We need the front of a small robot's body, belly and chest together. It's the face that people see, and it takes part of the blow when the robot topples forward, about half a kilo from standing.

Measure from the middle of the hem, x across, y back, z up, with the belly's outer face at y = −63.5. The belly is upright to z = 120. From there the chest leans back to the roof's front edge at y = −21.5, z = 189.5.

The side walls' outer faces are at x = ±86. They bring their own glue tabs, which reach in to x = ±78 behind the belly and chest and under the roof. The roof is a flat sheet with its underside at z = 189.5, and it has no tabs. One a year, yellow, and as light as you can.

Belly and chest can be one sheet, so the most visible edge is a fold and not a seam. I cut it from 0.5 mm yellow card, 172 mm wide to cover both side walls.

The chest goes back 42 mm while it rises 69.5 mm, so the crease at z = 120 turns it by atan(42 / 69.5) = 31 degrees. The flat chest is about 80 mm long between its creases. At the top the card turns another 59 degrees to lie level, as a 7 mm glue tab under the roof.

That tab is 144 mm long. Its ends are at x = ±72, 6 mm clear of the side walls' tabs, so no card doubles up under the roof. The long edges stay plain, since the walls bring the tabs there.

After a fall the card may dent. It is cheap to cut again, and a thicker panel would add weight high up.

The model, in OpenSCAD:

```openscad
/* Front. Lies on its outer face, y up from the hem: the upright front, the chest, and a tab under the roof. */

$fn = 96;
eps = 0.01;

DECK_W = 170;
DECK_D = 125;
CARD = 0.5;
FOLD = 0.5;  // inside radius of a crease
CREASE = FOLD + CARD;  // its outside radius
TAB_W = 7;
TAB_TAPER = 2;
BODY_PLAY = 0.5;  // round the deck
BODY_W = DECK_W + 2 * (BODY_PLAY + CARD);
BODY_D = DECK_D + 2 * (BODY_PLAY + CARD);
FRONT_H = 120;
BODY_H = 190;
ROOF_D = 85;
CHEST_RUN = BODY_D - ROOF_D;
CHEST_RISE = BODY_H - CARD - FRONT_H;
CHEST_LEAN = atan2(CHEST_RUN, CHEST_RISE);
LIP_L = BODY_W - 4 * TAB_W;  // the front's and the back's tabs under the roof

// From a sharp corner to where its crease begins.
function setback(angle) = CREASE * tan(angle / 2);

// A point on a crease's section, moved on by run along the card.
function crease_point(r, a, run = 0) =
    [r * sin(a) + run * cos(a), CREASE - r * cos(a) + run * sin(a)];

// Places children on the card past a crease: x out of the edge, z into the card.
module beyond_crease(angle) {
    translate([CREASE * sin(angle), 0, CREASE * (1 - cos(angle))])
        rotate([0, -angle, 0])
            children();
}

// The bent strip of card, running eps into the flat card on either side.
module crease(length, angle) {
    steps = ceil($fn * angle / 360);
    rotate([90, 0, 0])
        linear_extrude(height = length, center = true)
            polygon(concat(
                [crease_point(CREASE, 0, -eps)],
                [for (i = [0:steps]) crease_point(CREASE, angle * i / steps)],
                [crease_point(CREASE, angle, eps), crease_point(FOLD, angle, eps)],
                [for (i = [steps:-1:0]) crease_point(FOLD, angle * i / steps)],
                [crease_point(FOLD, 0, -eps)]
            ));
}

// A flap creased up from an edge, its ends drawn in by taper.
module flap(length, width, angle = 90, taper = TAB_TAPER) {
    crease(length, angle);
    beyond_crease(angle)
        linear_extrude(height = CARD)
            polygon([
                [0, -length / 2],
                [width, taper - length / 2],
                [width, length / 2 - taper],
                [0, length / 2]
            ]);
}

high = FRONT_H - setback(CHEST_LEAN);
chest = norm([CHEST_RUN, CHEST_RISE]) - setback(CHEST_LEAN) - setback(90 - CHEST_LEAN);

module front() {
    union() {
        translate([-BODY_W / 2, 0, 0])
            cube([BODY_W, high, CARD]);
        translate([0, high, 0])
            rotate([0, 0, 90]) {
                flap(BODY_W, chest, CHEST_LEAN, taper = 0);
                beyond_crease(CHEST_LEAN)
                    translate([chest, 0, 0])
                        flap(LIP_L, TAB_W, 90 - CHEST_LEAN);
            }
    }
}

front();
```
